This plate closes the front of a gauge movement and limits its travel. Datum: pointer spindle axis, x toward the sector's arbor, seen from the dial.

- Spindle bush: 6.03 mm seat at (0, 0), to be gripped.
- Arbor pivot: 1.96 mm at (25.85, 0), with 0.04 mm of play.
- Column tenons: 2.5 mm at (-13, -3) and (17.0, 7.8), made for 1 mm of plate.
- Pointer's stop pin: 2.5 mm tenon at (-0.6, -32.5).
- Overload: a screw head 4.4 mm across, on the pressure tube's tip, moves from (30.1, 20.8) to (28.6, 23.9). The plate must stop it there, against about 10 N directed at 118° from x. The stopping point must be adjustable on the bench.
- The head spans the plate's level. The dial lies 3.4 mm in front of the plate's rear face.
- 50,000 a year.

Bearings, pointer stop and overload stop all have to agree with each other, so one 1 mm stamping in C260 brass carries them. The bush's 6.0 mm seat and the arbor's 2.00 mm hole are reamed in one jig.

The plate's body joins the columns and arbor. Two arms, 4 mm wide, reach out from it, which takes less metal than a full disc and leaves the link open to view. One ends in an eye for the stop pin. The other bends round to a finger whose edge lies across the screw head's path.

The finger's 10 N acts about 18 mm from the column at its root: 10 × 18 / 2.7 = 67 MPa across the arm. That is modest for hard brass, yet the arm is slim enough to be bent when the stop is set. Inside corners are rounded so that no crack starts there.

The part in build123d (millimetres):

```python
"""Front plate. One arm carries the stop pin; the other ends in the overload finger, which meets the link screw's head."""

from math import acos, degrees, radians, sin
from build123d import *

SWEEP = 270
REST = 221  # the stop pin holds the pointer here, just above true zero
POINTER_L = 39
POINTER_ROOT = 3.2
POINTER_TIP = 0.6
STOP_R = 32.5
STOP_D = 2.4
BUSH_HOLE = 6
TUBE_R = 36
TUBE_ROOT = 255
TUBE_ARC = 255
CAP_LAP = 4
CAP_SCREW = 2.6
PINION_TEETH = 14
WHEEL_TEETH = 158
CENTRES, MOVEMENT_ANGLE = 25.85, -45
OVERRUN, ARM_W, FINGER_L = 30, 4, 9  # the front plate's finger stops the tube's tip with the pointer so far past full scale
BANK, BANK_R = 7, 11  # unlinked, the sector comes to rest on the second column, so far below zero
PLATE_T = 1
PLATE_EDGE = 4
HAIR_COLUMN = (-13, -3)
COLUMN_D = 4
TENON_HOLE = 2.6
PIVOT_HOLE = 2
SECTOR_ARM = 4.5
TAIL = 7.2
LINK_L = 21
RIVET_HEAD_D = 4.4


def polar(radius, angle):
    return Vector(radius, 0).rotate(Axis.Z, angle)


def bearing(way):
    return Vector(1, 0).get_signed_angle(way, Vector(0, 0, 1))


def corner(a, b, opposite):
    """The angle of a triangle between sides a and b."""
    return degrees(acos((a * a + b * b - opposite * opposite) / (2 * a * b)))


BLADE_AT_STOP = POINTER_ROOT + (POINTER_TIP - POINTER_ROOT) * STOP_R / POINTER_L
STOP = polar(STOP_R, REST) + polar((BLADE_AT_STOP + STOP_D) / 2, REST + 90)
TO_FULL_SCALE = REST - 90 + SWEEP / 2
TRAVEL = TO_FULL_SCALE + OVERRUN
TUBE_END = TUBE_ROOT - TUBE_ARC
CAP = polar(TUBE_R, TUBE_END) + polar(CAP_LAP, TUBE_END - 90)
TIP_PIN = CAP + polar(CAP_SCREW, TUBE_END - 90)
FLEX_CENTRE = polar(TUBE_R * sin(radians(TUBE_ARC / 2)) / radians(TUBE_ARC / 2), TUBE_ROOT - TUBE_ARC / 2)
RATIO = WHEEL_TEETH / PINION_TEETH
SWING = TRAVEL / RATIO
ARBOR = polar(CENTRES, MOVEMENT_ANGLE)
SECTOR_ANGLE = MOVEMENT_ANGLE + 180 - SWING / 2
TAIL_ANGLE = bearing(TIP_PIN - ARBOR) - corner((TIP_PIN - ARBOR).length, TAIL, LINK_L)
TAIL_PIN = ARBOR + polar(TAIL, TAIL_ANGLE)
BANKED = SECTOR_ANGLE - MOVEMENT_ANGLE - BANK
COLUMNS = [Vector(HAIR_COLUMN), Vector(CENTRES, 0) + polar(BANK_R, BANKED) + polar((SECTOR_ARM + COLUMN_D) / 2, BANKED - 90)]


def on_plate(at):
    """A place on the dial, in the movement's own axes."""
    return Vector(at).rotate(Axis.Z, -MOVEMENT_ANGLE)


def linkage(turn):
    """How far the tube has opened, and the link has swung on its tip, when the pointer has turned so far."""
    arm, reach = TIP_PIN - FLEX_CENTRE, ARBOR + polar(TAIL, TAIL_ANGLE + turn / RATIO) - FLEX_CENTRE
    return {"tube": bearing(reach) + corner(reach.length, arm.length, LINK_L) - bearing(arm),
            "link": corner(arm.length, LINK_L, reach.length) - corner(arm.length, LINK_L, (TAIL_PIN - FLEX_CENTRE).length)}


reach = (TIP_PIN - FLEX_CENTRE).rotate(Axis.Z, linkage(TRAVEL)["tube"])
finger = FLEX_CENTRE + reach + polar((RIVET_HEAD_D + ARM_W) / 2, bearing(reach) + 90)
knee, end = (on_plate(finger + polar(along, bearing(reach))) for along in (-FINGER_L, ARM_W / 4))
with BuildPart() as part:
    with BuildSketch():
        Polygon(COLUMNS[0], (CENTRES, 0), COLUMNS[1], align=None)
        offset(amount=PLATE_EDGE)
        Circle(BUSH_HOLE / 2 + PLATE_EDGE)
        SlotCenterPoint(on_plate(STOP) / 2, on_plate(STOP), ARM_W)
        with Locations(on_plate(STOP)):
            Circle(PLATE_EDGE)
        with BuildLine(mode=Mode.PRIVATE) as arm:
            FilletPolyline(COLUMNS[1], knee, end, radius=ARM_W)
        SlotArc(arm.wire(), ARM_W)
        offset(amount=PLATE_T)  # out and back, which rounds the inside corners
        offset(amount=-PLATE_T)
        for d, places in ((BUSH_HOLE, [(0, 0)]), (PIVOT_HOLE, [(CENTRES, 0)]), (TENON_HOLE, [*COLUMNS, on_plate(STOP)])):
            with Locations(places):
                Circle(d / 2, mode=Mode.SUBTRACT)
    extrude(amount=PLATE_T)

result = part.part
```
